The cannon of a toy tank must stay at the elevation a child gives it, in 5° steps over 25°. A toothed sector stands still on the turret; this spring rides on it, inside the cannon. Origin: the cannon's pivot, y up.

- Sector: 2 mm thick, outer radius 19 mm, notches 0.6 mm deep, 4.6° wide at the mouth.
- Pegs in the cannon: 2.6 mm, at x ±16, y 20.9 mm.
- Room across the cannon between the peg seats: 6.4 mm.
- The cannon weighs about 60 g, with its centre of mass within 50 mm of the pivot.
- A child of three must be able to move it: 250 mN m at most.
- The sector enters from the side during assembly.
- Thousands of clicks, dry.
- 100,000 a year.

Weight asks for at most 0.6 N × 50 mm = 30 mN m, so the spring needs a few newtons at 19 mm radius. A moulded acetal leaf gives that, slides dry and needs no separate nose.

It is a beam 32 mm between eyes, 6 wide and 1.5 thick. The eyes are bored 2.8 for the 2.6 pegs, so they turn freely and the leaf bends as a simple beam, without the high end stress of a clamped one.

The nose reaches down to radius 18.05, where it ends in a flat 0.3 mm wide. Its corners rest on a notch's flanks at radius 18.52, and the eyes shift 0.1 mm on their pegs before the leaf bends. In a notch the leaf thus stays bent by 0.37 mm, which stops rattle; over a crest it bends by 0.85 mm. At 6.7 N/mm that is 2.5 and 5.7 N, with 20 MPa at mid-span. The click is estimated at 50 to 160 mN m, to be tested.

Both sides of the nose are chamfered, to let it ride up onto the sector from either side. Each chamfer rises 1.8 mm over its 1.8 mm of width, to radius 19.7 at the leaf's face. With a rise of 0.9 mm it would reach only 18.8, 0.2 mm short of the sector's crests, and the nose is wider there than a notch, so it would butt against the sector. The rest allows for sag: until the cannon is closed, the leaf hangs on the pegs of one half, which hold it over 2.1 mm. With 0.2 mm of play its free face, 3.6 mm beyond them, can sink by 0.1 + 3.6 × 0.2 / 2.1 = 0.44 mm, to 19.26, still above the crests. The mould parts in the leaf's middle plane.

The part in CadQuery (millimetres):

```python
"""Click leaf. Its eyes turn freely on two pegs, so that it bends as a simple beam."""

import cadquery as cq

CORE_DRAFT = 0.6
PLAY, LEAD_IN = 0.2, 0.3
SECTOR_R = 19
CLICK_DEEP = 0.6
CLICK_PRELOAD = 0.5
LEAF_SPAN, LEAF_W, LEAF_T, LEAF_Z, LEAF_PIN = 32, 6, 1.5, 20.9, 2.6


def bore(x, y, d, mouth, floor):
    """A straight hole with a lead-in at its mouth."""
    return (
        cq.Workplane("XZ", origin=(x, y, 0))
        .polyline([(0, mouth), (d / 2 + LEAD_IN, mouth), (d / 2, mouth - LEAD_IN), (d / 2, floor), (0, floor)])
        .close()
        .revolve(360, (0, 0, 0), (0, 1, 0))
    )


tip = SECTOR_R - CLICK_DEEP - CLICK_PRELOAD
outline = (
    cq.Sketch()
    .push([(0, LEAF_Z)])
    .rect(LEAF_SPAN, LEAF_T)
    .reset()
    .polygon([
        (0.15, tip + 0.15), (0.8, tip + 0.8), (1, LEAF_Z),
        (-1, LEAF_Z), (-0.8, tip + 0.8), (-0.15, tip + 0.15), (0.15, tip + 0.15),
    ])
    .push([(LEAF_SPAN / 2, LEAF_Z), (-LEAF_SPAN / 2, LEAF_Z)])
    .circle(LEAF_PIN / 2 + 1.4)
    .reset()
    .clean()
)

# lead-in, clears the sector's crests even when the leaf sags
lead_in = (
    cq.Workplane("YZ")
    .polyline([(tip, LEAF_W / 2 - 1.8), (tip + 1.8, LEAF_W / 2), (tip, LEAF_W / 2)])
    .close()
    .extrude(2, both=True)
)

leaf = (
    cq.Workplane("XY")
    .placeSketch(outline)
    .extrude(LEAF_W / 2, taper=CORE_DRAFT)
    .cut(bore(LEAF_SPAN / 2, LEAF_Z, LEAF_PIN + PLAY, LEAF_W / 2, 0))
    .cut(bore(-LEAF_SPAN / 2, LEAF_Z, LEAF_PIN + PLAY, LEAF_W / 2, 0))
    .cut(lead_in)
    .mirror("XY", union=True)
)

result = leaf
```
